- Carries one rotor of a toy quadcopter and folds by hand. Four per aircraft: 800,000 a year.
- Datum: fold axis, x along the arm, z from the ground.
- Pivot: Ø8.2 pocket, ceiling z 19.45, round a fixed Ø2.95 post. The floor ring (z 11.55, radius to 3.85) has opposed V-notches, 40° flanks, 0.55 deep, at 34° and 137° from the open arm.
- Spring: Ø4.4, fitted length 4.6 below the ceiling, 2.3 N.
- The cover's rim, radius 5, is at z 18.3; the arm rises 0.45 while turning. Stops suit flanks 2.4 either side of x.
- Motor: Ø6 × 14, shaft up, x 14.8, top face z 22.35, nose Ø2.2. Two 0.5 mm leads run from its lower end to the hub.
- A foot closes the underside: Ø6.1 plug to z 8.2, strip 2.5 wide.
- Guard tongue, 0.5 × 3, hooks beside the motor under an edge at most 1.5 deep.
- Loads: 0.12 N lift; the click lets go at 15 mN·m.

One upright drawing direction suits everything here, because the fold axis and the motor are parallel. So the arm is a single injection moulding in ABS without slides.

The drum is Ø8. A shelf inside it, 1 mm thick, runs on the post and seats the spring 4.6 mm below the ceiling. Two teeth under the drum, 36° from the arm, drop into the notches. The open notches lie 2° short of that, so the spring presses the arm onto its stop.

The web is 4.8 mm wide and hollow from below. Comb ribs with a 1 mm gap grip the two leads. Its top is sunk near the hub, to clear the cover's rim when the arm rises.

The motor goes into the pod from below. The bore is drafted, so three crush ribs at 5.91 mm hold the can straight. Four windows near the top form where the mould halves pass each other. An open loop outside the pod, with a bar 1.3 mm deep, takes the guard's tongue.

CAD program (CadQuery, mm):

```python
"""Arm."""

import math
import cadquery as cq

ARM = 14.8  # fold axis to rotor axis
WALL, ROOF, STOUT = 1, 0.9, 1.15  # usual wall, the web's roof where it is sunk, and walls that carry a load
PLAY = 0.1  # a side, between mouldings that move
DRAFT = 1
FINE_DRAFT = 0.6
SHUT_OFF = 3  # draft where the mould's halves pass each other
LEAD_IN, LEAD_IN_DEEP = 0.2, 0.3  # chamfer of a peg or a bore
BURY = 0.3  # how far a rib or a notch runs on into its wall
CRUSH = 0.09  # on the diameter: press fits bear on ribs or flats that yield, so the hubs round them are hardly strained
CAP_R = 5
CAP_RIM = 18.3
CAP_ROOF = 19.45
DRUM_R, DRUM_BORE = 4, 3
DRUM_FOOT, DRUM_TOP = 11.6, CAP_RIM - PLAY
CURB_R, CURB_TOP = 3.85, DRUM_FOOT - PLAY / 2
POST_FOOT = 12.2
POST_R = 1.45
SHELF_FOOT, SHELF_TOP = 13.85, 14.85  # a full ring in the drum, which runs on the post and seats the spring
CLICK_LIFT, CLICK_RAMP, CLICK_TIP = 0.45, 40, 0.3  # the teeth's depth in the floor ring, their flanks' slope and their flat
CLICK_AT, CLICK_IN = 36, 3.1  # the first tooth's angle from the arm, and its inner end
HEADROOM = CLICK_LIFT + PLAY
NECK_FOOT, NECK_TOP = CAP_RIM - HEADROOM, CAP_ROOF - HEADROOM  # under the cover's rim the web is sunk by the lift
WEB_W, WEB_FOOT, COVER_T = 4.8, DRUM_FOOT, WALL  # the last is the thickness of the foot's strip, which shuts the web
CHANNEL_W = 2.6
CHANNEL_TOP = NECK_FOOT - ROOF
COMBS, COMB_T, COMB_GAP = (5.2, 8.2), 0.9, 1  # ribs that grip the two leads and prop the foot's strip
POD_R = 4.15
POD_TOP, POD_EYE, POD_CHAMFER = 23.5, 1.2, 0.3
WINDOW_ARC, WINDOW_SILL, WINDOW_FLAT = 52, 19.5, 2.4
GUARD_BACK, GUARD_IN, GUARD_OUT = 4.1, 4.95, 5.95  # open loop for a propeller guard's tongue; its bar is a full wall thick
GUARD_BAR, GUARD_FOOT, GUARD_ARC, GUARD_LEG, GUARD_ROUND = 16.9, 13.8, 78, 14, 1.1
WIRE_WAY, WIRE_WAY_OUT = 1.3, 4.15  # groove beside the can
POD_FOOT = 6.8
MOTOR_D = 6
CRUSH_RIBS, CRUSH_W, CRUSH_FOOT = 3, 0.8, 9.2  # hold the motor straight in its drafted bore
MOTOR_FACE = POD_TOP - STOUT


def lean(height, angle=DRAFT):
    """How far a drafted wall moves over a height."""
    return height * math.tan(math.radians(angle))


def mirrored(half):
    """An outline that is symmetric about x, from its upper half."""
    return [(x, -y) for x, y in half] + half[::-1]


def stacked(layers):
    """A loft through outlines (height, corners) whose facets are true planes."""
    rings = [[(x, y, z) for x, y in corners] for z, corners in layers]
    facets = [rings[0], rings[-1]]
    for low, high in zip(rings, rings[1:]):
        facets += [(low[k - 1], low[k], high[k], high[k - 1]) for k in range(len(low))]
    faces = [cq.Face.makeFromWires(cq.Wire.makePolygon([cq.Vector(*p) for p in corners], close=True)) for corners in facets]
    return cq.Workplane(obj=cq.Solid.makeSolid(cq.Shell.makeShell(faces)))


def block(xs, ys, zs, angle):
    """A block between limits, drafted so that it narrows from the first height to the second."""
    base = cq.Plane(origin=(sum(xs) / 2, sum(ys) / 2, zs[0]), xDir=(1, 0, 0), normal=(0, 0, zs[1] - zs[0]))
    return cq.Workplane(base).rect(abs(xs[1] - xs[0]), abs(ys[1] - ys[0])).extrude(abs(zs[1] - zs[0]), taper=angle)


def about(middle, width):
    return middle - width / 2, middle + width / 2


def turned(profile, start=0, arc=360):
    """A profile (radius, height) revolved about z."""
    solid = cq.Workplane("XZ").polyline(profile).close().revolve(arc, (0, 0, 0), (0, 1, 0))
    return solid.rotate((0, 0, 0), (0, 0, 1), start) if start else solid


def spread(solid, count, start=0):
    """Copies of a solid, evenly spaced about z."""
    return cq.Workplane(obj=cq.Compound.makeCompound(
        [solid.rotate((0, 0, 0), (0, 0, 1), start + k * 360 / count).val() for k in range(count)])).solids()


def seat(radius, mouth, floor):
    """A straight bore with a chamfered mouth."""
    shoulder = mouth + math.copysign(LEAD_IN_DEEP, floor - mouth)
    return turned([(0, mouth), (radius + LEAD_IN, mouth), (radius, shoulder), (radius, floor), (0, floor)])


def click_vee(radii, top):
    """A click's tooth, lying along x."""
    tip, slope = CURB_TOP - CLICK_LIFT, math.tan(math.radians(CLICK_RAMP))
    halves = [(CLICK_TIP / 2 + (z - tip) / slope, z) for z in (tip, top)]
    outline = [*halves, *[(-y, z) for y, z in halves[::-1]]]
    return cq.Workplane("YZ", origin=(radii[0], 0, 0)).polyline(outline).close().extrude(radii[1] - radii[0])


def post_radius(z):
    return POST_R + lean(z - POST_FOOT, FINE_DRAFT)


def pod_radius(z):
    return POD_R - lean(abs(DRUM_TOP - z), FINE_DRAFT)


def pod_bore(z):
    return MOTOR_D / 2 + 0.01 + lean(WINDOW_SILL - z, FINE_DRAFT)


def pod_window():
    slope, shut = math.tan(math.radians(WINDOW_ARC / 2)), lean(POD_TOP - WINDOW_SILL, SHUT_OFF)
    return stacked([(z, mirrored([(x, x * slope - less) for x in (WINDOW_FLAT + less, POD_R + 1)])) for z, less in ((WINDOW_SILL, shut), (POD_TOP, 0))])


def crush_rib():
    crest, root = (MOTOR_D - CRUSH) / 2, MOTOR_D / 2 + BURY
    rows = ((CRUSH_FOOT - 0.7, root - 0.1, 0), (CRUSH_FOOT, crest, 0), (WINDOW_SILL, crest, 0.15))
    return stacked([(z, mirrored([(x, CRUSH_W / 2 - (root - x) + grow), (root, CRUSH_W / 2 + grow)])) for z, x, grow in rows])


def guard_slot():
    """The way for a guard's tongue, down the pod's wall and through behind the bar, under which its barb catches."""
    arc = GUARD_ARC - 2 * GUARD_LEG
    back = [(GUARD_BACK + lean(DRUM_TOP - z, FINE_DRAFT), z) for z in (POD_TOP, GUARD_BAR)]
    front = [(GUARD_IN - lean(DRUM_TOP - z, FINE_DRAFT), z) for z in (GUARD_BAR, POD_TOP)]
    return turned(back + front, -arc / 2, arc)


def guard_loop():
    """A bar with rounded ends, on two legs that run out into the pod."""
    root = POD_R - BURY
    bar = [(GUARD_OUT + PLAY, GUARD_BAR), (GUARD_OUT + PLAY, DRUM_TOP), (root, DRUM_TOP)]
    loop = turned([(root, GUARD_BAR), *bar], -GUARD_ARC / 2, GUARD_ARC)
    for start in (-GUARD_ARC / 2, GUARD_ARC / 2 - GUARD_LEG):
        loop = loop.union(turned([(root, GUARD_FOOT), (POD_R + PLAY, GUARD_FOOT), *bar], start, GUARD_LEG))
    half = math.radians(GUARD_ARC / 2 - DRAFT)
    x, y = GUARD_OUT * math.cos(half), GUARD_OUT * math.sin(half)
    plan = (
        cq.Sketch()
        .segment((0, 0), (x, -y))
        .arc((x, -y), (GUARD_OUT, 0), (x, y))
        .segment((x, y), (0, 0))
        .assemble()
        .vertices(">X")
        .fillet(GUARD_ROUND)
        .reset()
    )
    return loop.intersect(
        cq.Workplane("XY", origin=(0, 0, DRUM_TOP)).placeSketch(plan).extrude(GUARD_FOOT - DRUM_TOP, taper=DRAFT)
    )


def cap_room():
    """What the cover's rim needs over the web when the arm rises."""
    return turned([(0, NECK_FOOT), (CAP_R + 1.5 * PLAY, NECK_FOOT), (CAP_R + 2 * PLAY, DRUM_TOP), (0, DRUM_TOP)])


def comb(x):
    """Two ribs in the web's channel, with a lead-in to the gap between them."""
    foot = WEB_FOOT + COVER_T
    rows = ((foot, COMB_GAP / 2 + LEAD_IN_DEEP, 0), (foot + LEAD_IN_DEEP, COMB_GAP / 2, 0), (CHANNEL_TOP, COMB_GAP / 2 - 0.04, PLAY))
    return [stacked([(z, [(u, side * v) for u, v in zip(about(x, COMB_T + grow) + about(x, COMB_T + grow)[::-1], (y, y, CHANNEL_W / 2 + BURY, CHANNEL_W / 2 + BURY))])
                     for z, y, grow in rows]) for side in (-1, 1)]


def wire_groove(z0, z1):
    return block((ARM - WIRE_WAY_OUT - BURY, ARM - 1), about(0, WIRE_WAY), (z0, z1), FINE_DRAFT)


def spring_room():
    top = DRUM_BORE + lean(CAP_ROOF - SHELF_TOP, FINE_DRAFT)
    return turned([(0, SHELF_TOP), (DRUM_BORE, SHELF_TOP), (top, CAP_ROOF), (0, CAP_ROOF)])


def make_arm():
    bore, mouth = pod_bore(WINDOW_SILL), pod_bore(POD_FOOT)
    drum = [(0, DRUM_FOOT), (DRUM_R - lean(NECK_FOOT - DRUM_FOOT, FINE_DRAFT), DRUM_FOOT), (DRUM_R, NECK_FOOT),
            (DRUM_R - lean(NECK_TOP - NECK_FOOT, FINE_DRAFT), NECK_TOP - LEAD_IN_DEEP), (DRUM_R - LEAD_IN, NECK_TOP), (0, NECK_TOP)]
    lead_room = [(0, DRUM_FOOT), (CLICK_IN, DRUM_FOOT), (DRUM_BORE, DRUM_FOOT + LEAD_IN), (DRUM_BORE - 0.03, SHELF_FOOT), (0, SHELF_FOOT)]
    rim = pod_radius(POD_TOP)
    pod = [(0, POD_FOOT), (pod_radius(POD_FOOT), POD_FOOT), (POD_R, DRUM_TOP), (rim, POD_TOP - POD_CHAMFER), (rim - POD_CHAMFER, POD_TOP), (0, POD_TOP)]
    motor_room = [(0, POD_FOOT), (mouth, POD_FOOT), (bore, WINDOW_SILL), (bore, MOTOR_FACE),
                  (POD_EYE, MOTOR_FACE), (POD_EYE, POD_TOP), (0, POD_TOP)]
    # Web
    arm = (
        block((0, ARM), about(0, WEB_W), (DRUM_TOP, WEB_FOOT), FINE_DRAFT)
        .cut(cap_room())
        .cut(block((DRUM_BORE - 1, ARM), about(0, CHANNEL_W), (WEB_FOOT, CHANNEL_TOP), FINE_DRAFT))
    )
    for x in COMBS:
        for rib in comb(x):
            arm = arm.union(rib)
    # Drum: rooms for the leads and the spring, the shelf between them, and the click's teeth
    arm = (
        arm.union(turned(drum))
        .cut(turned(lead_room))
        .cut(spring_room())
        .cut(seat(post_radius(SHELF_TOP) + PLAY, SHELF_TOP, SHELF_FOOT))
        .cut(block((POST_R + 0.5, DRUM_R + BURY), about(0, CHANNEL_W), (DRUM_FOOT, SHELF_FOOT), FINE_DRAFT))
        .union(spread(click_vee((CLICK_IN, CURB_R), DRUM_FOOT), 2, CLICK_AT))
    )
    # Pod: guard loop, motor bore with its ribs, eye and four windows
    rotor = (ARM, 0, 0)
    return (
        arm.union(turned(pod).translate(rotor))
        .union(guard_loop().translate(rotor))
        .cut(guard_slot().translate(rotor))
        .cut(turned(motor_room).translate(rotor))
        .union(spread(crush_rib(), CRUSH_RIBS).translate(rotor))
        .cut(spread(pod_window(), 4, 45).translate(rotor))
        .cut(wire_groove(POD_FOOT, SHELF_FOOT))
    )


result = make_arm()
```
